In a substation, each switchboard's earth bar must be joined to the main earth bar on the other side of a sheet steel partition. Datum: the M12 thread at the end of the board's bar, on that bar's front face; x runs toward the partition, y to the rear.

- The partition lies at x = 119 to 121. Its opening is 14 wide, centred on y = -5, and 44 high.
- The main bar, 40 high, stands upright along y with its back at x = 151. A 13.5 hole at y = -60 takes an M12 screw, put in from the front; nothing behind it can be reached.
- The board's bar is copper, 40 high and 10 thick. It comes from -x and is free for the last 250 before its thread.
- Both M12 screws have a captive conical washer, 29 across.
- Earth fault: 25 kA for 1 s.
- Board and partition may stand 2 mm out of place.
- 600 a year, indoors, no upkeep.

The bars lie at right angles, so the link is an L. I cut it from 10 mm copper plate, 40 high to match the main bar, and bend it on the flat with an inside radius of 12. The bend starts at x = 129, past the partition, so a straight piece 10 x 40 goes through the opening with 2 mm clear all round.

25 kA over 400 mm2 is 62 A/mm2, which warms the copper by about 23 K in one second. Beside the larger hole 225 mm2 is left, and the rise is still only some 70 K.

At the board's end the hole is 17.5 for an M12 screw, so the link can shift by 2.75 along x and in height, more than the 2 mm asked, and the screw's washer still covers the hole. Along y there is only the play in the main bar's 13.5 hole, 0.75. The other 1.25 comes from springing the link's end over: with the free end of the board's bar it makes an arm some 400 long and 10 thick, and 3 x 120000 x 3333 x 1.25 / 400^3 is 23 N, a push by hand. At the other end nobody can hold a nut, so I tap the link itself M12; the screw draws it against the main bar's back. Both ends run 20 past their screws. I tin the link, because nobody will clean these joints later.

The part in build123d (millimetres):

```python
"""Earth link. From a cabinet's earth bar, at the origin, through the partition to the back of the main bar."""

from build123d import *

CLEAR = {4: 4.5, 5: 5.5, 6: 6.6, 8: 9, 10: 11, 12: 13.5, 16: 17.5}
CUT = Mode.SUBTRACT
LENGTH = 4600
CORNER_FRONT = 90
MID_POST = 110
WIDE_LEAF = 790
LEFT_LEAF = 550
RIGHT_LEAF = 380
SWITCH_OPENING = LEFT_LEAF + 2 * WIDE_LEAF + RIGHT_LEAF
SWITCH_X = -LENGTH / 2 + CORNER_FRONT + SWITCH_OPENING / 2
CROSS_X = SWITCH_X + (SWITCH_OPENING + MID_POST) / 2  # middle posts and cross partition
SKIN_T = 2
EARTH_W = 40
EARTH_T = 10
EARTH_TAIL = 1190
EARTH_LINK_LEG = 60
WET_X = CROSS_X + SKIN_T / 2
EARTH_STUD = 30


def outline(points):
    area = sum(a[0] * b[1] - a[1] * b[0] for a, b in zip(points, [*points[1:], points[0]]))
    with BuildSketch() as sketch:
        Polygon(*(points if area > 0 else points[::-1]), align=None)
    return sketch.sketch


def circles(places, diameter):
    with BuildSketch() as sketch:
        with Locations(*places):
            Circle(diameter / 2)
    return sketch.sketch


def folded(points, thickness, radius=None):
    """Section of bent sheet. The points run along one face, with the metal on their left (on their right if the thickness is negative)."""
    radius = radius or abs(thickness)
    face = [Vector(p) for p in points]
    ways = [(b - a).normalized() for a, b in zip(face, face[1:])]
    lefts = [Vector(-w.Y, w.X) for w in (ways[0], *ways, ways[-1])]
    back = [p + (a + b) * (thickness / (1 + a.dot(b))) for p, a, b in zip(face, lefts, lefts[1:])]
    inside, outside = [], []
    for p, q, a, b in zip(face[1:], back[1:], ways, ways[1:]):
        hollow = a.cross(b).Z * thickness < 0
        inside.append(p if hollow else q)
        outside.append(q if hollow else p)
    sharp = outline([(p.X, p.Y) for p in face + back[::-1]])
    with BuildSketch() as sketch:
        add(sharp)
        for bends, size in ((inside, radius), (outside, radius + abs(thickness))):
            fillet([v for v in sketch.vertices() if any((Vector(v) - p).length < 1e-4 for p in bends)], size)
    return sketch.sketch


def prism(sketch, axis, start, end, mode=Mode.ADD):
    """Extrudes a sketch along X (drawn in y, z), Y (drawn in x, z) or Z (drawn in x, y)."""
    low, high = sorted((start, end))
    plane = {"X": Plane.YZ.offset(low), "Y": Plane.XZ.offset(-high), "Z": Plane.XY.offset(low)}[axis]
    extrude(plane.location * sketch, high - low, dir=plane.z_dir, mode=mode)


def holes(diameter, axis, start, end, places=((0, 0),)):
    prism(circles(places, diameter), axis, start, end, CUT)


reach = WET_X + EARTH_STUD - SWITCH_X - EARTH_TAIL
with BuildPart() as part:
    prism(folded([(-20, 0), (reach, 0), (reach, -EARTH_LINK_LEG - 20)], -EARTH_T, 12), "Z", -EARTH_W / 2, EARTH_W / 2)
    holes(CLEAR[16], "Y", -EARTH_T, 0)
    holes(12, "X", reach - EARTH_T, reach, [(-EARTH_LINK_LEG, 0)])

result = part.part
```
